The handle frame of a ladle carriage has a low horizontal bar and, on each side, a higher horizontal arm that carries a grip; this piece joins the two. Measured on centre lines from the frame's middle, the bar ends 148 mm out and the arm begins 246 mm out and 220 mm higher. Both are 50 mm square tubes with 4 mm walls. A 40 mm square crossbar also butts against the piece's inner side, 145 mm above the bar. The operator may lean on the grip with 400 N, in any direction, at a point 230 mm out and 220 mm up from the lower joint, and up to 230 mm behind the frame's middle plane. No joint may stay open to dust. The need is 80 a year.

Two horizontal tubes at different heights call for a sloping one between them. It leans 24 degrees from upright and measures 241 mm on its centre line.

I use the neighbours' section, 50 by 50 by 4 in S235. Each joint turns through 66 degrees, so both tubes are sawn at half of that, 33 degrees. Their cut faces are then the same size, the walls meet all round, and the weld shuts both joints without caps. Both ends have the same angle and lie parallel, so the saw is set once and the same piece serves left and right.

Strength isn't close. The worst push acts 392 mm from the lower joint: 400 N × 0.392 m = 157 N m. Where that bends the tube across its corners, they see up to 1.41 times the stress of a plain sideways bend: 1.41 × 157,000 N mm over a section modulus of 9,500 mm³ is 23 MPa, a tenth of S235's yield. The crossbar butts against the piece's side, and no hole is needed. That side is flat over 34 mm only, so the crossbar's outer edges stand up to 0.6 mm off the rounded corners; a weld all round fills the gap.

CAD program (CadQuery, mm):

```python
"""Handle upright, laid along X; the origin is the lower joint's centre, and +Y is the inner side."""

import math
import cadquery as cq


def cos(angle):
    return math.cos(math.radians(angle))


def tan(angle):
    return math.tan(math.radians(angle))


HANDLE_TUBE = (50, 50, 4)
HANDLE_RISE = 220
HANDLE_LEAN = 24
HANDLE_MITRE = (90 - HANDLE_LEAN) / 2


def box_section(height, width, wall, x, length):
    """A hollow section along X from x, high along Y; corners to EN 10219."""
    plane = cq.Workplane("YZ", origin=(x, 0, 0))
    outer = plane.rect(height, width).extrude(length).edges("|X").fillet(2 * wall)
    bore = (
        plane.rect(height - 2 * wall, width - 2 * wall)
        .extrude(length)
        .edges("|X")
        .fillet(wall)
    )
    return outer.cut(bore)


section = HANDLE_TUBE
start = 0
end = HANDLE_RISE / cos(HANDLE_LEAN)
first = HANDLE_MITRE
last = HANDLE_MITRE

tube = box_section(*section, start - section[0], end - start + 2 * section[0])

# The side view between the two mitres, taller and wider than the tube
reach = section[0]
mitred = (
    cq.Workplane("XY")
    .polyline([
        (start - reach * tan(first), -reach),
        (end - reach * tan(last), -reach),
        (end + reach * tan(last), reach),
        (start + reach * tan(first), reach),
    ])
    .close()
    .extrude(section[1], both=True)
)

result = tube.intersect(mitred)
```
